Air of 0.4 to 0.6 MPa lifts this piston 1.2 mm to let a gas valve open; a spring returns it. Heights are from its lower tip, which pushes a flat button. A Ø8 bore runs from 1.5 to 6 mm, then a Ø48 cylinder up to 18.5 mm. A Ø19 boss with its face at 28.5 mm must stop the stroke, and a Ø8 bore continues through it to 34.4 mm, bringing the air from above. That air has to get under the piston and be sealed in at all three bores. The spring, Ø28 outside and Ø20 inside, needs 27.6 mm below a roof at 43 mm, and pushes with 548 N shut and 613 N at full stroke. Expect 40 N of friction, -40 to 80 °C and 100,000 strokes; 5,000 a year.

At 0.4 MPa, the Ø48 bore less two Ø8 stems gives 1,709 × 0.4 = 684 N, against 653 N of spring and friction at full stroke. The margin is thin, so friction matters: the piston is 6061-T6, hard anodised, with both stems in one piece.

The Ø47.8 rim carries a 43 x 2.5 O-ring squeezed 14%. The stems are Ø7.85, which leaves room for the coat, and carry 5.5 x 1.5 rings squeezed 17%. The lower groove, Ø5.5, is the most stressed section: 548 N on 23.8 mm² is 23 MPa.

Air runs down a Ø2.5 hole from the top and out through a Ø2 cross hole just under the rim. The hole stops short of the lower stem, which stays solid.

The deck's top at 15.4 mm gives the spring its length. A Ø19 hub centres the spring and ends at 27.3 mm, 1.2 mm short of the boss.

The part in build123d (millimetres):

```python
"""Piston."""

from math import radians, sqrt, tan
from build123d import *

EDGE, SMALL_EDGE = 0.3, 0.2  # edge breaks
PLAY, STEM_PLAY = 0.1, 0.15  # on the rim's radius, and on the stems' diameter; the stems need room for their coat
STROKE = 1.2
VENT_D = 1.5
DRILL_POINT = 140
SEAT_H = 2.2
SEAT_Z = 27.1
CROWN_D = 9.8
DISC_T = 0.1
DISCS = 3
BUTTON_R = 50
BUTTON_L = 8.3
BASE_Z = 31.2
SEAM_Z = 10
CYLINDER_D = 48
STEM_D = 8
CAP_D = 55
STOP_Z = 25
PISTON_L, FOOT_D, FOOT_Z, DECK_Z, DECK_TOP, HUB_D = 33.5, 14, 6.6, 9.8, 15.4, 19
FEED_D, CROSS_D, CROSS_Z = 2.5, 2, 8.5  # air way
RIM_ROOT_D = 43.7
RIM_GROOVE_W = 3.2
STEM_ROOT_D = 5.5
STEM_GROOVE_W = 2
STEM_RING_Z = (2.8, 31)


def slope(degrees):
    return tan(radians(degrees))


def sag(d):
    """How far the button's crown has risen at this diameter."""
    return BUTTON_R - sqrt(BUTTON_R**2 - d**2 / 4)


BUTTON_Z = SEAT_Z + SEAT_H + DISCS * DISC_T - sag(CROWN_D)
PISTON_Z = BUTTON_Z + BUTTON_L
CAP_Z = BASE_Z + SEAM_Z
HUB_TOP = CAP_Z + STOP_Z - STROKE - PISTON_Z
RIM_D, RIM_RING_Z = CYLINDER_D - 2 * PLAY, (DECK_Z + DECK_TOP) / 2
GROOVES = [(RIM_D, RIM_ROOT_D, RIM_RING_Z, RIM_GROOVE_W),
           *[(STEM_D - STEM_PLAY, STEM_ROOT_D, z, STEM_GROOVE_W) for z in STEM_RING_Z]]
CUT = Mode.SUBTRACT


def disc(d, z0, z1, mode=Mode.ADD):
    """A round boss or bore on the z axis."""
    with Locations((0, 0, (z0 + z1) / 2)):
        Cylinder(d / 2, abs(z1 - z0), mode=mode)


def turned(*corners, mode=Mode.ADD):
    """A section of (diameter, z) corners, revolved about the z axis."""
    with BuildSketch() as section:
        Polygon([(d / 2, z) for d, z in corners], align=None)
    add(Solid.revolve(section.face().moved(Location(Plane.XZ)), 360, Axis.Z), mode=mode)


def drilled(d, mouth, bottom):
    """A hole on the z axis that ends in the drill's point."""
    point = d / 2 / slope(DRILL_POINT / 2)
    turned((0, mouth), (d, mouth), (d, bottom), (0, bottom + (point if bottom > mouth else -point)), mode=CUT)


def vent(z, d=VENT_D):
    """A hole from the axis out through the back."""
    with Locations((0, 0, z)):
        Cylinder(d / 2, CAP_D, rotation=(-90, 0, 0), align=(Align.CENTER, Align.CENTER, Align.MIN), mode=CUT)


def rims(builder, *places):
    """The round edges at these (diameter, z)."""
    return [edge for edge in builder.edges().filter_by(GeomType.CIRCLE) for d, z in places
            if abs(2 * edge.radius - d) + abs(edge.arc_center.Z - z) < 1e-3]


with BuildPart() as piston:
    disc(STEM_D - STEM_PLAY, 0, PISTON_L)
    disc(FOOT_D, FOOT_Z, DECK_Z)
    disc(RIM_D, DECK_Z, DECK_TOP)
    disc(HUB_D, DECK_TOP, HUB_TOP)
    chamfer(rims(piston, (STEM_D - STEM_PLAY, 0), (STEM_D - STEM_PLAY, PISTON_L), (RIM_D, DECK_Z), (RIM_D, DECK_TOP), (HUB_D, HUB_TOP)), EDGE)
    for d, root, z, w in GROOVES:
        turned((root, z - w / 2), (d, z - w / 2), (d, z + w / 2), (root, z + w / 2), mode=CUT)
        chamfer(rims(piston, (d, z - w / 2), (d, z + w / 2)), SMALL_EDGE)
    # Air goes down the stem and out under the deck
    drilled(FEED_D, PISTON_L, CROSS_Z - CROSS_D / 2 - EDGE)
    vent(CROSS_Z, CROSS_D)

result = piston.part
```
